We need 40,000 a year of a 21 mm long packet, two of which sit end to end on a servo motor's shaft; each carries a row of ten glued magnets and passes their torque, 5.4 Nm at peak, to the shaft at up to 6,000 rpm. The shaft seat is ground to 22.04 mm, has no key, touches the packet over at least 19 mm and ends at a 26 mm collar; the magnets are 33° arcs spaced at 36° on a 26.5 mm radius, 1.2 mm thick at their edges, and each sends about 0.25 mWb into the packet. The second row must stand 3° ahead of the first, with nothing on the shaft to set that angle, and each packet may have no more than 1.1 kg cm² of inertia and must offer places for balancing putty.

Inertia rules out a plain ring: 0.29 kg of steel between 22 and 53 mm gives ½ x 0.29 x (2.65² + 1.1²) = 1.2 kg cm². Five 3 mm spokes between a 27 mm hub and a rim of 42 mm bore bring it to about 0.9, and the windows take the putty.

The packet is stamped and interlocked from 0.35 mm M270-35A, which carries the flux with little eddy-current loss. Half of each magnet's flux turns each way through the 5.5 mm rim: 0.125 mWb / (5.5 x 21 mm²) = 1.1 T, well short of saturation.

The bore is honed to 22 mm, so the fit is 0.04 mm tight. At about 60 MPa and a friction of 0.1 it holds over 80 Nm. 

Ten ribs, 1 mm wide and 0.8 mm high, space the magnets and stay below their edges. The spokes are turned 1.5° from the magnet pattern. With the second packet turned over and the spokes lined up, the rows stand 3° apart, so one die makes both.

CAD program (build123d, mm):

```python
"""Rotor core. One spoked packet, with ribs that space a row of magnets."""

from build123d import *

STACK = 42
POLES = 10
CORE_D = 53
CORE_BORE = 22
STAGGER = 3
CORE_HUB, CORE_RIM, SPOKES, SPOKE_W = 27, 42, 5, 3  # the whole rotor has 3.0 kg cm2
ROW = STACK / 2

with BuildPart() as core:
    with BuildSketch() as sheet:
        Circle(CORE_D / 2)
        Circle(CORE_RIM / 2, mode=Mode.SUBTRACT)
        Circle(CORE_HUB / 2)
        # In line, with the second packet turned over, the spokes set the stagger; the windows take balancing putty
        with PolarLocations(CORE_BORE / 2, SPOKES, STAGGER / 2):
            Rectangle((CORE_RIM - CORE_BORE) / 2 + 1, SPOKE_W, align=(Align.MIN, Align.CENTER))
        fillet([v for v in sheet.vertices() if Vector(v).length < CORE_RIM / 2 + 1], 1.5)
        with PolarLocations(CORE_D / 2, POLES, 180 / POLES):
            Rectangle(1.6, 1)
        Circle(CORE_BORE / 2, mode=Mode.SUBTRACT)
    extrude(amount=ROW)

result = core.part
```
